Inside a camera drone's nose, a frame hangs the stabilised camera, about 45 g, on four rubber dampers, and carries the camera's control board above; 60,000 are made a year. Datum: the camera's yaw axis, at the level of the four posts on which the frame lies, with y to the rear. The posts, for 2 mm screws, are at (±17.5, −11.6) and (±21.8, 9.7). The dampers are at (±12, −6.8) and (±12, 13.7); their 3.4 mm necks grip a 1.3 mm plate, and their heads above it are 4.8 mm wide and 1 mm high. The board's underside lies at 5.0 mm, with 1.7 mm screws at (±16, 2.7). Two motor screws at (±5, 0) on the plate below are driven from above, and the cables rise there. The nose's walls leave 24.7 mm to each side.

A flat plate 2.2 mm thick joins the four posts, moulded in PC-ABS because the load is under half a newton at rest.

The dampers want 1.3 mm, so a recess of 5.4 mm round each 3.4 mm hole thins the plate there. The dampers' heads lie in the recesses, well under the board.

The window in the middle is 15 x 20 mm. It lets a screwdriver reach the motor screws at ±5 mm and lets the cables up. So the frame and its dampers can be fitted first, and the camera hung from below afterwards.

Two posts, 2.8 mm high, bring the board to 5.0 mm. Their screw holes run on through the plate, which gives the thread-forming screws depth without taller posts. The outline is 49 mm wide at most, just inside the nose's walls, and narrows to front and rear. All features face up or down, so the mould is simple.

The model, in CadQuery:

```python
"""Gimbal frame. Carries the dampers below and the gimbal board above.

The brief's datum, the yaw axis at the level of the four posts, lies at (0, YAW_Y, FRAME_Z) here.
"""

import math
import cadquery as cq

SIDES = (1, -1)  # left, right
POST_DRAFT = 1
POST_LEAN = math.tan(math.radians(POST_DRAFT))
YAW_Y = -85.7
FRAME_Z = 53
PLATE_T = 1.3
FRAME_T = 2.2
DAMPERS = [(s * 12, y) for y in (-92.5, -72) for s in SIDES]
FRAME_POSTS = [(s * x, y) for x, y in ((17.5, -97.3), (21.8, -76)) for s in SIDES]
GIMBAL_BOARD_Y = -80
GIMBAL_BOARD_Z = 58
GIMBAL_HOLES = (32, 0)


def mirrored(half):
    """A whole outline from the corners of its right half."""
    return [*half, *[(-p[0], *p[1:]) for p in reversed(half)]]


def screw_posts(body, spots, screw, root, tip, deep):
    """Posts for thread-forming screws, with a lead-in."""
    height = tip - root
    tip_r = screw + 0.025
    post = cq.Solid.makeCone(tip_r + height * POST_LEAN, tip_r, height)
    well_r = 0.84 * screw / 2
    well = cq.Solid.makeCone(well_r, well_r - deep * POST_LEAN, deep, dir=cq.Vector(0, 0, -1))
    top = cq.Workplane(origin=(0, 0, tip))
    return (
        body.union(cq.Workplane(origin=(0, 0, root)).pushPoints(spots).eachpoint(post))
        .cut(top.pushPoints(spots).eachpoint(well))
        .copyWorkplane(top)
        .pushPoints(spots)
        .hole(screw, 0.3)
    )


# corners (x, y, radius)
corners = mirrored([(20.4, -100, 2.5), (24.5, -80, 5), (24.5, -73.2, 2.7), (20, -73.2, 2), (16, -67, 3)])
frame = (
    cq.Workplane(origin=(0, 0, FRAME_Z))
    .polyline([(x, y) for x, y, r in corners])
    .close()
    .extrude(FRAME_T)
)
for x, y, r in corners:
    frame = frame.edges(cq.selectors.NearestToPointSelector((x, y, FRAME_Z + FRAME_T / 2))).fillet(r)

window = (
    cq.Workplane(origin=(0, YAW_Y + 3, FRAME_Z))
    .box(15, 20, FRAME_T, centered=(True, True, False))
    .edges("|Z")
    .fillet(3)
)
frame_top = cq.Workplane(origin=(0, 0, FRAME_Z + FRAME_T))
frame = (
    frame.cut(window)
    .copyWorkplane(frame_top)
    .pushPoints(DAMPERS)
    .cboreHole(3.4, 5.4, FRAME_T - PLATE_T)
    .copyWorkplane(frame_top)
    .pushPoints(FRAME_POSTS)
    .hole(2.2)
)

gimbal_posts = [(s * GIMBAL_HOLES[0] / 2, GIMBAL_BOARD_Y - 3) for s in SIDES]
frame = screw_posts(frame, gimbal_posts, 1.7, FRAME_Z + FRAME_T, GIMBAL_BOARD_Z, 5)

result = frame
```
